A laboratory furnace's coated control panel, 937 mm long and 151 mm high between two folds, needs a wipe-clean face that lies under the bezels of its controls. From the middle of the lower fold, the panel has a 45.4 mm square cut-out at (−172, 78) for a 48 mm square bezel, one of 22.3 × 28.3 mm at (−294, 56) for the 25 × 31 mm bezel of a switch whose snap-in wings measure 29.2 mm in height over their tips, and two 10.5 mm holes at (−294, 100) and (−244, 100) for 12 mm lamps. It sees damp cloths and fingers but no load, and 60 a year are wanted.

Nothing loads this face, so a self-adhesive polyester film 0.25 mm thick is enough. It wipes clean and lies flat under the bezels. It is cut to outline with its openings in one pass, on its backing paper.

The film is 926 × 140 mm, which leaves about 5.5 mm of panel on every side. That keeps its edges off the curved folds, where they would lift. The corners have a 2 mm radius, since sharp ones peel first.

A film laid by hand never lands exactly, so each opening is larger than the one in the steel: 45.9 mm square, 22.8 × 29.8 mm, and 11 mm round. The switch's opening gains 1.5 mm in height instead of 0.5 mm, so that the 29.2 mm wings don't catch the film's edge on their way in. The bezels still cover every edge, by 0.5 mm at the lamps and about 1 mm at the square instrument.

The model, in build123d:

```python
"""Fascia."""

from build123d import *

FASCIA_H = 151
OVERLAY_L, OVERLAY_H, OVERLAY_R = 926, 140, 2
OVERLAY_T, OVERLAY_MARGIN = 0.25, 0.5  # its openings are larger than the steel's
CONTROLLER_AT = (-172, 78)
CONTROLLER_CUT = 45.4  # once coated, within the 45 to 45.6 of IEC 61554 for 48 x 48
SWITCH_AT = (-294, 56)
SWITCH_CUT = (22.3, 28.3)
LAMPS_AT = [(-294, 100), (-244, 100)]  # heat, supply
LAMP_HOLE = 10.5


def control_cutouts(plane, margin=0):
    with BuildSketch(plane) as cutouts:
        with Locations(CONTROLLER_AT):
            Rectangle(CONTROLLER_CUT + margin, CONTROLLER_CUT + margin)
        with Locations(SWITCH_AT):
            Rectangle(SWITCH_CUT[0] + margin, SWITCH_CUT[1] + 3 * margin)
        with Locations(*LAMPS_AT):
            Circle((LAMP_HOLE + margin) / 2)
    return cutouts.sketch


with BuildPart() as part:
    with BuildSketch():
        with Locations((0, FASCIA_H / 2)):
            RectangleRounded(OVERLAY_L, OVERLAY_H, OVERLAY_R)
    extrude(amount=OVERLAY_T)
    extrude(control_cutouts(Plane.XY, OVERLAY_MARGIN), OVERLAY_T, mode=Mode.SUBTRACT)

result = part.part
```
